The middle of an actuator's case surrounds the motor and carries connectors and a circuit board. Positions are from its front joint and the motor's axis, in mm, left positive seen from the front. The front neighbour is 47.3 wide, 24 up and 25.3 down, with 2.5 mm screws at (±17.5, ±17.5). The motor, 38.5 across, ends at 22.2; its heat must reach the side walls. Connectors with 10, 8 and 8 mm shanks face forward at (14.5, 33.4), (-2.4, 37) and (-16.4, 31). Their earthing plate rests at 20.6, held by an M2 screw at (-10.9, 37.8) in a brass insert 4 long. Their nuts are at 24, and each connector has a 1.2 mm O-ring. The board lies at 29.5, screwed at (±18.2, ±13). The rear cover meets it at 35.2, 48 wide, 44.7 up and 25.7 down, screwed at (±18.2, 20.5) and (±11.7, -19.8). Both neighbours have lips 1.2 high, sealed by 1.2 mm cord. It must be splash-proof; 4,000 yearly.

Two rooms back to back suit a moulding without slides: the cavity forms the motor's room, the core the boards' room, and they meet at a 2 mm bulkhead. The material is PA6-GF30, which takes thread-forming screws directly.

- The bulkhead has a 38.9 mm hole that steadies the motor's end with 0.2 mm all round.
- Two 3.2 mm ports that break into its edge let thermal filler be injected between motor and side walls.
- The head rises only behind the connectors, so their front face stays open to the cables. Each shank hole has a flat that clocks the connector, and a pocket 1.5 mm deep for its O-ring.
- Screw posts are 5 mm across with 2.1 mm pilots, and ribs tie the side posts to the walls. The board's posts stop at 29.5 mm to support it.
- Both ends have a rebate 2.1 mm deep. With the neighbour's 1.2 mm lip in it, 0.9 mm is left, which squeezes the cord by a quarter.

CAD program (CadQuery, mm):

```python
"""Motor housing.

The front joint is at z = 70 and the motor's axis at x = y = 0; z runs back, y up, x to the left seen from the front.
"""

import math
import cadquery as cq

CENTRE = [(0, 0)]


def both(x, *heights):
    return [(side * x, y) for y in heights for side in (1, -1)]


MOULD_PLAY = 0.2
LEAD = 0.3  # lead-in chamfer
LENGTH, WIDTH, AXIS_HEIGHT = 121, 48, 25.7
BODY_TOP, HEAD_TOP, UNDERSIDE = (24.4, 110), (44.7, 75), (-AXIS_HEIGHT, 75)  # height, crown radius
CORNER_R, EDGE_R, DRAFT = 4, 0.5, 0.6
WALL = 2
FRONT_SEAM = 70
REAR_SEAM = 105.2
CORNER = 17.5
CORNER_SCREWS = both(CORNER, CORNER, -CORNER)
LAND = 0.9
REBATE = 2.1
PILOT_D = 2
POST_D = 5
RIB = 1.5
PLATE_INSERT_HOLE = 2.7
INSERT_L = 4
PLATE_Z, PLATE_T = LENGTH - 31.2, 0.8
PAD_Z, HEAD_Z = PLATE_Z + PLATE_T, 91.6
MOTOR_ROOM_END, BULKHEAD_Z, NUT_Z = 91, 93, 94  # the bulkhead's two faces, and the bosses under the connectors' nuts
PAD_INSET = 0.4
PLATE_INSET = 0.8
PLATE_R = 8
SUPPLY_AT, BUS_OUT_AT, BUS_IN_AT = (14.5, 33.4), (-2.4, 37), (-16.4, 31)
SUPPLY_SHANK = 10
BUS_SHANK = 8
SHANKS = [(SUPPLY_AT, SUPPLY_SHANK), (BUS_OUT_AT, BUS_SHANK), (BUS_IN_AT, BUS_SHANK)]
O_RING_GAP = 0.9
O_RING_WIDTH = 1.5
SHANK_NECK_END, SHANK_FLAT = PAD_Z + O_RING_WIDTH, 0.5  # a plain neck for the O-ring, then the thread with a flat that clocks it
PLATE_SCREW_AT = (-10.9, 37.8)
UPPER_POSTS, LOWER_POSTS, BOARD_POSTS = both(18.2, 20.5), both(11.7, -19.8), both(18.2, 13, -13)
COVER_POSTS = UPPER_POSTS + LOWER_POSTS
SHELL_D = 38.5
FILLER_PORT_D = 3.2
FILLER_PORT_X = 19.6
POWER_Z = 99.5


def placed(piece, at):
    """Copies of a piece at the given places."""
    return cq.Workplane("XY").pushPoints(at).eachpoint(lambda place: piece.val().moved(place), True, combine=True)


def lofted(sections):
    """A straight-walled solid between two sections."""
    return cq.Workplane(obj=cq.Solid.makeLoft([section.outerWire() for section in sections], True))


def turned(*corners):
    """A round piece about the z axis, from its (diameter, z) corners."""
    return cq.Workplane("XZ").polyline([(d / 2, z) for d, z in corners]).close().revolve(360, (0, 0, 0), (0, 1, 0))


def barrel(d, z0, z1, at=CENTRE, draft=0):
    """A round feature, d across at z0, that narrows by its draft toward z1."""
    far = d - 2 * abs(z1 - z0) * math.tan(math.radians(draft))
    return placed(turned((0, z0), (d, z0), (far, z1), (0, z1)), at)


def slab(size, z0, z1, at=CENTRE, r=0, draft=0):
    """A rectangular feature with corners of radius r, from z0 to z1."""
    sections = []
    for z, inset in ((z0, 0), (z1, abs(z1 - z0) * math.tan(math.radians(draft)))):
        plan = cq.Workplane("XY", origin=(0, 0, z)).rect(size[0] - 2 * inset, size[1] - 2 * inset)
        face = cq.Face.makeFromWires(plan.val())
        sections.append(face.fillet2D(r - inset, face.Vertices()) if r else face)
    return placed(lofted(sections), at)


BODY, HEAD = (BODY_TOP, UNDERSIDE), (HEAD_TOP, UNDERSIDE)


def skin(z):
    """How far the drafted outside lies within the largest section, at the rear seam."""
    return abs(z - REAR_SEAM) * math.tan(math.radians(DRAFT))


def outline(shape, z, inset, corner=None):
    """A section of the case: straight sides, crowned or flat top and bottom, round corners."""
    half, ((top, top_r), (bottom, bottom_r)) = WIDTH / 2 - inset, shape
    top, bottom = top - inset, bottom + inset
    sides = []
    for y, r, way in ((top, top_r, 1), (bottom, bottom_r, -1)):
        sides.append(y - way * (r - inset - math.sqrt((r - inset) ** 2 - half**2)) if r else y)

    section = cq.Workplane("XY", origin=(0, 0, z)).moveTo(half, sides[0])
    if top_r:
        section = section.threePointArc((0, top), (-half, sides[0]))
    else:
        section = section.lineTo(-half, sides[0])
    section = section.lineTo(-half, sides[1])
    if bottom_r:
        section = section.threePointArc((0, bottom), (half, sides[1]))
    else:
        section = section.lineTo(half, sides[1])

    face = cq.Face.makeFromWires(section.close().val())
    for ends, r in ((">Y", top_r), ("<Y", bottom_r)):
        radius = (corner or max(CORNER_R - inset, EDGE_R)) if r else EDGE_R
        face = face.fillet2D(radius, face.vertices(ends).Vertices())
    return face


def raised(section, height):
    """A straight prism on a section."""
    return cq.Workplane(obj=cq.Solid.extrudeLinear(section, cq.Vector(0, 0, height)))


def shell_body(shape, z0, z1):
    """A length of the case, drafted like its outside."""
    return lofted([outline(shape, z, skin(z)) for z in (z0, z1)])


def room(shape, mouth, floor):
    """The inside of a length of the case, which narrows from its mouth."""
    inset = skin(mouth) + WALL
    return lofted([outline(shape, mouth, inset), outline(shape, floor, inset + abs(floor - mouth) * math.tan(math.radians(DRAFT)))])


def step(shape, seam, inset, height):
    """A seam's lip or rebate."""
    return raised(outline(shape, seam, skin(seam) + inset), height)


def pad_outline(z, inset):
    """The head's face above the body, with its wide corners."""
    return outline((HEAD_TOP, (BODY_TOP[0] - 7, 0)), z, inset, PLATE_R + PLATE_INSET - inset)


def make_motor_housing():
    housing = (
        shell_body(BODY, FRONT_SEAM, HEAD_Z)
        .union(shell_body(HEAD, HEAD_Z, REAR_SEAM))
        .union(raised(pad_outline(PAD_Z, PAD_INSET), HEAD_Z - PAD_Z))
    )

    # motor room with filled corners
    motor_room = room(BODY, FRONT_SEAM, MOTOR_ROOM_END)
    for x, y in CORNER_SCREWS:
        at = [(x + math.copysign(POST_D, x), y + math.copysign(POST_D, y))]
        motor_room = motor_room.cut(slab((3 * POST_D, 3 * POST_D), FRONT_SEAM, HEAD_Z, at, POST_D / 2, -DRAFT))
    housing = (
        housing.cut(motor_room)
        .cut(step(BODY, FRONT_SEAM, LAND, REBATE))
        .union(barrel(POST_D, FRONT_SEAM, FRONT_SEAM + REBATE, CORNER_SCREWS))
        .cut(barrel(PILOT_D + 0.1, FRONT_SEAM, PAD_Z - 2, CORNER_SCREWS, DRAFT))
    )

    # board room, with ribs that tie the posts to the walls
    board_room = room(HEAD, REAR_SEAM, BULKHEAD_Z)
    for places, top in ((UPPER_POSTS, REAR_SEAM), (BOARD_POSTS, POWER_Z - 1)):
        at = [(x + math.copysign(POST_D / 2, x), y) for x, y in places]
        board_room = board_room.cut(slab((POST_D, RIB), top, BULKHEAD_Z - 1, at, draft=-DRAFT))
    at = [(x, y - POST_D / 2) for x, y in LOWER_POSTS]
    board_room = board_room.cut(slab((POST_D - 1, POST_D), REAR_SEAM, BULKHEAD_Z - 1, at, draft=-DRAFT))
    for at, d in SHANKS:
        board_room = board_room.cut(barrel(d + 6, BULKHEAD_Z, NUT_Z, [at]))
    housing = (
        housing.cut(board_room)
        .cut(step(HEAD, REAR_SEAM, LAND, -REBATE))
        .union(barrel(POST_D, REAR_SEAM, BULKHEAD_Z, COVER_POSTS, -DRAFT))  # they meet the cover's tubes in the plane of the seam
        .union(barrel(POST_D, POWER_Z, BULKHEAD_Z, BOARD_POSTS, -DRAFT))
        .cut(barrel(PILOT_D + 0.1, REAR_SEAM, BULKHEAD_Z + 2, COVER_POSTS, DRAFT))
        .cut(barrel(PILOT_D + 0.1, POWER_Z, BULKHEAD_Z - 1, BOARD_POSTS, DRAFT))
        .cut(barrel(SHELL_D + 2 * MOULD_PLAY, MOTOR_ROOM_END, BULKHEAD_Z, draft=DRAFT))  # steadies the motor's end
        .cut(barrel(FILLER_PORT_D, MOTOR_ROOM_END, BULKHEAD_Z, both(FILLER_PORT_X, 0), DRAFT))
        .union(barrel(POST_D + 0.4, BULKHEAD_Z, PAD_Z + 6.5, [PLATE_SCREW_AT], DRAFT))  # blind boss for the plate's screw
        .cut(barrel(PLATE_INSERT_HOLE, PAD_Z, PAD_Z + INSERT_L + 1, [PLATE_SCREW_AT]))
    )

    for (x, y), d in SHANKS:
        flat = slab((d, 2), PAD_Z, NUT_Z, [(x, y - (d + MOULD_PLAY) / 2 + SHANK_FLAT - 1)])
        housing = housing.cut(barrel(d + MOULD_PLAY, PAD_Z, NUT_Z, [(x, y)]).cut(flat))
        pocket = d + 2 * O_RING_GAP  # the O-ring's, with a lead-in
        seat = turned((0, PAD_Z), (pocket + 2 * LEAD, PAD_Z), (pocket, PAD_Z + 1.5 * LEAD), (pocket, SHANK_NECK_END), (0, SHANK_NECK_END))
        housing = housing.cut(seat.translate((x, y, 0)))
    return housing


result = make_motor_housing()
```
